A transformer and a choke, about 3 kg together, are built up on the bench and then lowered into a generator cabinet as one unit. This part is their common base.

Take its centre as datum. It rests on four M4 standoffs at (±82, ±54), 8.5 mm above the steel floor. The two ferrite cores stand on it at x = 53 and x = −57, each 30 mm along x and 90 mm along y. Beside each core, M4 tie rods pass through at y = ±51; rods and nuts reach 6 mm below the part. Three cable posts with M4 screws stand at (−82, ±38) and (13.5, 45).

The neighbours leave room for x = −92 to 95 and y = −64 to 70, but only to y = 62.5 from x = −7 to 77, where the foot of the air valve's bracket is lowered past the edge afterwards. Both coils work at 25 kHz, and the choke's 16 mm air gap spreads a stray field. Halls reach 35 °C. Plan for 300 a year.

Both coils have to stand on one stiff plate that their stray field doesn't heat. G10 glass laminate carries no eddy currents, as a metal plate would. It is routed from 6.35 mm sheet, so it needs no tool.

The plate is 180 × 124 mm, which takes in the standoffs with 8 mm beyond their centres. If the whole weight of 30 N stood in the middle of the 164 mm span, the bending moment would be 30 × 164 / 4 = 1,230 N·mm. The section has 124 × 6.35² / 6 = 833 mm³, so the stress is 1.5 MPa. That leaves plenty for jolts when the cabinet is carried.

All eleven holes are 4.5 mm for M4: four for standoffs, four for tie rods and three for cable posts. One drill makes them all. The rods' ends stay 2.5 mm clear of the floor.

The model, in build123d:

```python
"""Coil deck."""

from build123d import *

UP = (0, 0, 1)
STANDING = (Align.CENTER, Align.CENTER, Align.MIN)
SIDES = (-1, 1)
CLEAR = {3: 3.4, 4: 4.5, 5: 5.5}  # clearance holes
LUG_BARREL = 5
DECK_AT, DECK, DECK_T, DECK_HOLES = (95, 215), (180, 124), 6.35, (164, 108)
TRANSFORMER_X, CHOKE_X = 148, 38
EC90 = dict(width=90, height=45, depth=30, post=30, window=70, room=35.5)  # one core half; the coils also fit its limits: post 31, window 68.5, room 35
TOWER_X = 47
TIE_OFFSET = 6
CORE_XS, TIE_YS = (TRANSFORMER_X, CHOKE_X), [s * (EC90["width"] / 2 + TIE_OFFSET) for s in SIDES]
CLIP_REACH = 10
LOOM_X, LOOM_YS, LEAD_X, LEAD_Y = 3, (177, 253), TRANSFORMER_X - TOWER_X - LUG_BARREL / 2, 260
CABLE_POSTS = [(LOOM_X + CLIP_REACH, y) for y in LOOM_YS] + [(LEAD_X + CLIP_REACH, LEAD_Y)]


def at(point, way=UP):
    """A place whose z axis points along way."""
    return Location(Plane(point, z_dir=way))


def corners(across, along, centre=(0, 0)):
    return [(centre[0] + s * across / 2, centre[1] + t * along / 2) for s in SIDES for t in SIDES]


def rounded(size, radius, z=0, centre=(0, 0)):
    with BuildSketch(Plane.XY.offset(z)) as sketch:
        with Locations(centre):
            RectangleRounded(*size, radius)
    return sketch.sketch


def drill(points, way, d, depth):
    """Flat-bottomed or through holes from the points, along way."""
    with Locations(*[at(p, way) for p in points]):
        Cylinder(d / 2, depth, align=STANDING, mode=Mode.SUBTRACT)


DECK_DRILLING = corners(*DECK_HOLES) + [(x - DECK_AT[0], y) for x in CORE_XS for y in TIE_YS] + [(x - DECK_AT[0], y - DECK_AT[1]) for x, y in CABLE_POSTS]

with BuildPart() as deck:
    extrude(rounded(DECK, 5), DECK_T)
    drill(DECK_DRILLING, UP, CLEAR[4], DECK_T)

result = deck.part
```
